Inside an air-operated valve, this part seats the return spring against the end cap and stops the piston. It must also keep the spring captive when a fitter unscrews the cap, which has a 1 mm pitch thread. Distances count from the cap's inside floor.

The cylinder's mouth is 36.8 mm in bore. The spring is 32 mm outside and 25 mm inside, stands on the piston at 37.5 mm, and must be 35.5 mm long when shut, giving 278 N at 11.3 N/mm. The piston's 23 mm tail ends at 18 mm and must stop after 4 mm of travel. From it a 9 mm stem reaches to 9.5 mm, tapped for an M6 screw with a head 12 mm across and 4.6 mm high. The stop takes up to about 430 N. The room is dry and greased, and 400 are needed a year.

One flanged sleeve does all three jobs. Its 2 mm flange lies on the cap's floor and gives the spring its 35.5 mm. At 36 mm across it covers the coil and still enters the 36.8 mm mouth. The sleeve is 23 mm in diameter, guides the spring from inside, and ends 14 mm from the floor, where it meets the piston's tail after 4 mm.

The stem passes through a 9.4 mm hole, and the M6 head sits in a 13 mm counterbore. With the valve shut the head is 2 mm clear of the counterbore's floor, so it never limits normal travel. When the cap is unscrewed two turns, the head catches the floor and holds the spring, by then at about 255 N. At full lift the head still clears the cap by 0.9 mm.

The flange then carries the spring alone, 2.75 mm outside the sleeve, at about 15 MPa. Turned and anodised 6061 takes that easily.

CAD program (OpenSCAD, mm):

```openscad
// Spring cage. Seats the spring against the end cap, stops the lift, and keeps the spring on the piston when the cap is off.
// z runs toward the cap, whose inside floor is at z = 91.5.

$fn = 96;
eps = 0.01;

PLAY = 0.2;
EDGE = 0.5;

tail = 23;
stop = 77.5;
stem = 9;
top = 82;
roof = 89.5;

CAGE_D = 36;
CAGE_T = 2;
CAGE_BORE = 13;
CAGE_GAP = 2;  // the cage screw takes the spring after two turns of the end cap

CAGE_TOP = roof + CAGE_T;
CAGE_FLOOR = top - CAGE_GAP;
CAGE_OUTLINE = [
    [tail - 2 * EDGE, stop],
    [tail, stop + EDGE],
    [tail, roof],
    [CAGE_D, roof],
    [CAGE_D, CAGE_TOP]
];

// A solid of revolution about z from [diameter, z] corners, closed along the axis.
module stub(outline) {
    rotate_extrude()
        polygon([
            [0, outline[0][1]],
            for (p = outline) [p[0] / 2, p[1]],
            [0, outline[len(outline) - 1][1]]
        ]);
}

module cage() {
    difference() {
        stub(CAGE_OUTLINE);
        translate([0, 0, stop - eps])
            cylinder(h = CAGE_TOP - stop + 2 * eps, r = stem / 2 + PLAY);
        translate([0, 0, CAGE_FLOOR])
            cylinder(h = CAGE_TOP - CAGE_FLOOR + eps, d = CAGE_BORE);
    }
}

cage();
```
